- Ties a horizontal shoulder beam to the mast below it from behind, and carries a robot's removable back panel.
- Datum: the beam's centre, x to the robot's left, z up. Beam and mast are 38.1 square, with flush rear faces.
- M6 bolts at x 0, ±55 and ±90 on z 0, and at x 0 on z -55 and -125.
- Back panel on M6 standoffs at (±116, -33) and (±72, -150).
- Screws of the chest, with 10.5 mm heads, are driven from behind at (±45, -55) and (±45, -145).
- Two snap-in connectors for a 4.8 mm panel: cut-out 39.0 x 12.4 at (-64, -110), and 18.0 x 12.4 at (64, -110).
- Load: a forward-tipping tray pulls beam and mast apart with about 1 kN at this face.
- 120 needed yearly.

One flat plate can do all three jobs, so I make it a gusset. The connectors snap into a 4.8 mm panel, which points to 4.76 mm aluminium plate. The 1 kN pull then passes into two mast bolts at about 500 N each, or 18 MPa of bearing on the plate.

The outline follows the fixings. It is 256 mm wide along the beam, to reach the upper standoffs with 12 mm beyond their centres, and narrows to 168 mm at the foot for the lower pair. Its corners are rounded to 8 mm.

Bolts and standoffs get 6.6 mm clearance holes. Four 16 mm holes let the chest's screw heads and their key through, so the chest can come off while this plate stays bolted. Everything is a through cut in one thickness, so a laser makes the whole piece in one pass, with no bends or threads.

The model, in CadQuery:

```python
"""Back plate. Here x runs to the robot's left and y up from the floor, so the beam's centre is at (0, 1085). The rear face lies on z = 0, and z points forward, to the mast."""

import cadquery as cq

PLATE = 4.76
CLEAR = {3: 3.4, 4: 4.5, 5: 5.5, 6: 6.6, 8: 9}
MAST = 38.1
BEAM_Z = 1085
MAST_TOP = BEAM_Z - MAST / 2
CORE_BOLTS, MAST_BOLTS = (55, 90), (1030, 960)
FRAME_BOLTS = [*((x, BEAM_Z) for x in (0, *CORE_BOLTS, *(-x for x in CORE_BOLTS))), *((0, z) for z in MAST_BOLTS)]
PLATE_FOOT = 920
CHEST_SCREW_X = 45
CHEST_SCREW_Z = (1030, 940)
CHEST_SCREWS = [(s * CHEST_SCREW_X, z) for z in CHEST_SCREW_Z for s in (1, -1)]
BACK_SCREWS = [(s * x, z) for x, z in ((116, 1052), (72, 935)) for s in (1, -1)]
LOOM_PLUG_X, LOOM_PLUG_Z, BACK_WAYS, HEAD_WAYS = 64, 975, 16, 6  # the back and the head each have one keyed plug in the back plate
WAY_PITCH = 4.2
LOOM_PLUG_H = 12


def gusset(wing, foot):
    """A plate that ties the beam to the mast: half its width along the beam, and at its foot."""
    side = [(foot, PLATE_FOOT), (foot, MAST_BOLTS[1]), (wing, MAST_TOP - 30), (wing, BEAM_Z + MAST / 2)]
    return (
        cq.Workplane("XY")
        .polyline([*side, *[(-x, z) for x, z in side[::-1]]])
        .close()
        .extrude(PLATE)
        .edges("|Z")
        .fillet(8)
        .faces(">Z")
        .workplane(origin=(0, 0, 0))
        .pushPoints(FRAME_BOLTS)
        .hole(CLEAR[6])
    )


LOOM_PLUGS = {BACK_WAYS: (-LOOM_PLUG_X, LOOM_PLUG_Z), HEAD_WAYS: (LOOM_PLUG_X, LOOM_PLUG_Z)}


def loom_width(ways):
    return ways / 2 * WAY_PITCH + 2


plate = (
    gusset(BACK_SCREWS[0][0] + 12, BACK_SCREWS[2][0] + 12)
    .faces(">Z")
    .workplane(origin=(0, 0, 0))
    .pushPoints(CHEST_SCREWS)
    .hole(16)  # the chest's screws are driven through these
    .pushPoints(BACK_SCREWS)
    .hole(CLEAR[6])
)
for ways, place in LOOM_PLUGS.items():
    plate = plate.cut(
        cq.Workplane("XY").center(*place).rect(loom_width(ways) + 3.4, LOOM_PLUG_H + 0.4).extrude(PLATE)
    )

result = plate
```
